Two small servos move the thumb of a robot hand. Each needs a piece on its rod that pushes and pulls a crank. The datum is the rod's end face. The rod is 5 mm in diameter with an M3 thread 3 mm deep. The crank pin, a hardened 2 mm dowel 6 mm long, lies 5.5 mm ahead of the face and square to the rod. Each crank's eye is 2 mm thick and reaches up to 2.5 mm round the pin; one has a bush 2.1 mm long. It rocks on the pin as the rod moves. With the thumb closed, the arm of the crank with the bush leans 14 degrees from square, back toward the rod; it narrows from 5 mm at the pin to 4.4 mm at 5.5 mm from it. The piece must be lined up with the crank on assembly; allow 0.2 mm at the face for a setting shim. The servo gives 150 N, and a lean on the bent thumb can push back with about 800 N. Dry, greased; 2,000 a year.

The crank wants support on both sides, so this is a fork. It is 6 mm wide, the length of the dowel, and 5 mm high like the rod. A 2.2 mm slot clears the bush and leaves two ears of 1.9 mm. At 800 N the dowel bears 800 / (2 x 1.9 x 2) = 105 MPa on them, which 304 stands.

The slot's floor lies 3 mm behind the pin, 0.5 mm clear of the eye. That leaves 2.3 mm of metal for the M3 thread, which takes a stud from the rod. Push goes through the shim and the end face, past the thread.

The leaning arm sets this depth, not the eye. A floor 2.8 mm behind the pin would clear the eye by 0.3 mm, but with the thumb closed the arm would run 0.04 mm into the floor's edge, 1.55 mm off the rod's axis. At 3 mm the floor clears the arm by 0.15 mm, and the metal left for the thread is ample for a pull of 150 N.

The outline and slot are moulded in metal, which spares milling a narrow slot in stainless steel, though 2,000 a year is a short run for the mould. Only the thread and the 1.98 mm press bore are cut afterwards.

CAD program (CadQuery, mm):

```python
"""Rod end."""

import cadquery as cq

LEAD_IN = 0.3
TONGUE_W = 6
LINK_T = 2
PLAY = 0.1
CRANK_EYE_R = 2.5
DOWEL_PRESS = 1.98
ROD_D = 5
ROD_END_L = 5.5
SHIM_T = 0.2
FORK_THREAD, FORK_DRILL, FORK_POINT = 2.8, 3.65, 0.75  # depth of a fork's M3 and of its tap drill's full diameter, and the drill's point


def rod_end_blank(length):
    """A fork; the origin is its pin, and the rod's face lies that length toward -x, behind the shim."""
    floor = -CRANK_EYE_R - 0.5  # its edge clears the crank's arm, which leans back when the thumb is closed
    slot = (
        cq.Workplane("XY")
        .polyline([(floor - 0.5, -3), (3, -3), (3, 3), (floor - 0.5, 3), (floor, 1.55), (floor, -1.55)])
        .close()
        .extrude(LINK_T / 2 + PLAY, both=True)
    )
    return (
        cq.Workplane("XY")
        .moveTo(SHIM_T - length, -ROD_D / 2)
        .lineTo(0, -ROD_D / 2)
        .threePointArc((ROD_D / 2, 0), (0, ROD_D / 2))
        .lineTo(SHIM_T - length, ROD_D / 2)
        .close()
        .extrude(TONGUE_W / 2, both=True)
        .cut(slot)
    )


length = ROD_END_L

# M3, with the tap drill's point
hole = (0, 0), (FORK_DRILL + FORK_POINT, 0), (FORK_DRILL, 1.25), (FORK_THREAD, 1.25), (FORK_THREAD, 1.5), (0, 1.5)
thread = (
    cq.Workplane("XY")
    .polyline([(x + SHIM_T - length, r) for x, r in hole])
    .close()
    .revolve(360, (0, 0, 0), (1, 0, 0))
)

result = (
    rod_end_blank(length)
    .faces(">Z")
    .workplane(origin=(0, 0, 0))
    .cskHole(DOWEL_PRESS, DOWEL_PRESS + 2 * LEAD_IN, 90)
    .cut(thread)
)
```
